Design one link of an endless steel track for a robot of about 900 kg that drives through fire.

- Pitch 53 mm, hinged on 8 mm pins. Each joint folds 50° inward and 40° outward.
- Pull: 4.14 kN at peak.
- Two sprocket rings, each 10 mm thick, run 60 mm to either side of the link's middle. Their tooth gaps fit a round of 18 mm diameter about the pin.
- Road wheels of 165 mm diameter roll on the inner side. Each is a pair of discs, 60 mm wide overall, with a gap 30 mm wide and 49.5 mm deep between them. The link must keep the wheels from running off. A carrier roller under the top run has the same 30 mm gap, but only 23 mm deep.
- The outer side must grip soil and rubble.
- Room: 170 mm across the track.
- No grease, no rubber, up to 1000 °C.
- 8160 a year.

At 8160 a year a forging die pays for itself, and a forged link stands up to shock. Stainless 420 hardens to 42 HRC after drilling, so teeth and wheels don't dent it. A long fire softens it, and one above some 850 °C can leave it hard and brittle once it cools. So links need a hardness test afterwards, and any well below or well above 42 HRC is scrapped.

The dies part through the pin line, with 5° of draft. The link is 160 mm wide. Three knuckles at one end mesh with two at the other, 0.8 mm apart. The two have 52.8 mm of bearing length, so the peak pull presses the pin with 4140 / (8 × 52.8) = 9.8 MPa. Flash and forging tolerance can close the 0.8 mm gaps, and the 1 mm between a knuckle's round end and the next link. So the knuckles' sides and round ends, and the faces opposite those ends, are milled to the drawn size before hardening.

The knuckles are 18 mm round with 8.3 mm holes, which leaves 4.85 mm of wall. Windows at least 13 mm wide let the 10 mm rings reach them with 1.5 mm a side.

A horn 28 mm wide and 20 mm high runs in the wheels' 30 mm gap, and stays 23 − 20 = 3 mm off the bottom of the carrier roller's. A grouser reaches 16 mm below the pin line for grip.

The part in build123d (millimetres):

```python
"""Track link."""

import math
from build123d import *

TRACK_W = 160
PITCH = 53
KNUCKLE_R = 9
GROUSER = 16
HORN = 20
TRACK_HOLE = 8.3
KNUCKLE_Y, HORN_W, DRAFT = (14, 42), 28, 5  # where the knuckles of two links meet
RING_T = 10
RING_Y = 60


def outline(corners):
    """A polygon; a third number rounds that corner."""
    with BuildSketch() as sketch:
        Polygon(*(c[:2] for c in corners), align=None)
        for r in sorted({c[2] for c in corners if len(c) > 2 and c[2]}):
            fillet([v for v in sketch.vertices() if any(c[2:] == (r,) and math.dist(c[:2], (v.X, v.Y)) < 1e-4 for c in corners)], r)
    return sketch.sketch


def frame(x0, x1, y0, y1, r=0):
    return outline([(x0, y0, r), (x1, y0, r), (x1, y1, r), (x0, y1, r)])


def discs(d, *places):
    with BuildSketch() as sketch:
        with Locations(*places):
            Circle(d / 2)
    return sketch.sketch


CUT = Mode.SUBTRACT


def link_forging():
    """Knuckles at x = 0 and one pitch on; z points into the loop, and the dies part at z = 0."""
    half, mid, window, slope = TRACK_W / 2, PITCH / 2, RING_T / 2 + 1.5, math.tan(math.radians(DRAFT))
    near, far, (inner, outer), gap = KNUCKLE_R + 1, PITCH - KNUCKLE_R - 1, KNUCKLE_Y, 0.8
    side = [(-near, inner), (near, inner, 1), (near, outer, 1), (-near, outer), (-near, half), (far, half, 3), (far, outer - gap, 1), (PITCH + near, outer - gap), (PITCH + near, inner + gap), (far, inner + gap, 1)]
    flank = [(2, 7), (near, KNUCKLE_R)], [(mid - 4, -GROUSER, 2), (mid - 6, -1, 3), (13, -1, 4), (4, -7)]
    web = [*flank[0], *((PITCH - x, *rest) for x, *rest in flank[0][::-1] + flank[1][::-1]), *flank[1]]  # the wheels' path above, the grouser below
    flare = [(window + slope * abs(z), z) for z in (-GROUSER - 1, 0, GROUSER)]
    with BuildPart() as comb:
        extrude(outline([(x, -y, *r) for x, y, *r in side] + side[::-1]), GROUSER + 1, taper=DRAFT)
        mirror(about=Plane.XY)
    with BuildPart() as link:
        extrude(Plane.XZ * outline(web), half + 1, both=True)
        for y in (-RING_Y, RING_Y):  # windows in which the sprocket's teeth meet the knuckle
            extrude(Plane.YZ * outline([(y + s * w, z) for s in (1, -1) for w, z in flare[::s]]), PITCH, mode=CUT)
        extrude(Plane.XZ * discs(2 * KNUCKLE_R, (0, 0), (PITCH, 0)), half + 1, both=True)
        add(comb.part, mode=Mode.INTERSECT)
        extrude(Pos(mid, 0, KNUCKLE_R) * frame(-14, 14, -HORN_W / 2, HORN_W / 2, 5), HORN, taper=8)  # guide horn
        fillet(link.edges(Select.LAST).group_by(Axis.Z)[0], 2.5)
        extrude(Plane((mid, 0, KNUCKLE_R + HORN), z_dir=(0, 0, -1)) * discs(14, (0, 0)), 13, taper=8, mode=CUT)
        fillet(link.edges(Select.LAST).filter_by(GeomType.CIRCLE).sort_by(Axis.Z)[0], 3)
    return link.part


with BuildPart() as link:
    add(link_forging())
    extrude(Plane.XZ * discs(TRACK_HOLE, (0, 0), (PITCH, 0)), TRACK_W, both=True, mode=CUT)

result = link.part
```
